- Draws the arc away from a fixed contact as a switch blade leaves it, at up to 30 A and 600 V.
- Datum: the blade's turning axis; y along the closed blade, z toward the side it opens to, x across its thickness.
- Blade: 2 mm thick, 10 mm wide (z±5 when closed), centred on x0, tip 36 mm from the axis, opening by 50°. It must pass freely.
- Fixed contact: live, y27 to y38; its end, at z5.7, is within x±3.5.
- Seat: an insulating post at y34 whose face is at z30.5, with a 2.9 mm tapping screw.
- A low insulating wall at y39.65 can keep the plate from turning.
- Barriers stand at x±13.4.
- Two are needed per pole, 300,000 a year.

Steel attracts an arc magnetically and takes heat from it; copper or aluminium wouldn't attract it. I bend 1.5 mm DC01 into a channel, open toward the contact, so that the blade's tip moves between its legs.

The channel is 16.5 mm wide outside and leaves 5.75 mm on each side of the blade. Its legs are 16 mm high and end at z14.5, 8.8 mm short of the live contact. The middle of the tip is between them from about 24° to 38° of the blade's turn.

It is 11 mm long, so its outer edge lies at y39.5, just inside the insulating wall. That straight edge stops it turning, and one screw through a 3.2 mm hole is enough.

A progressive die makes it with two bends at a radius of one thickness. It is tumbled and zinc-plated.

CAD program (FreeCAD, mm):

```python
"""Arc plate.

The origin is the hole's middle on the seat face, at y34, z30.5 of the brief.
The legs rise along +z here, toward the contact: against the brief's z.
"""

import FreeCAD as App
import Part
from FreeCAD import Vector

ARC_T = 1.5
ARC_W = 11


def rounded_block(width, z, radius):
    """Block from z up to the leg ends, its two bottom edges along y rounded."""
    block = Part.makeBox(width, ARC_W, 16 - z, Vector(-width / 2, -ARC_W / 2, z))
    edges = [
        e
        for e in block.Edges
        if e.BoundBox.XLength < 0.01 and e.BoundBox.ZMax < z + 0.01
    ]
    return block.makeFillet(radius, edges)


# Space between the legs, with the inside bend radius
inside = rounded_block(15 - ARC_T, ARC_T, ARC_T)

hole = Part.makeCylinder(1.6, ARC_T + 2, Vector(0, 0, -1))

plate = rounded_block(15 + ARC_T, 0, 2 * ARC_T).cut(inside).cut(hole)

result = plate
Part.show(result)
```
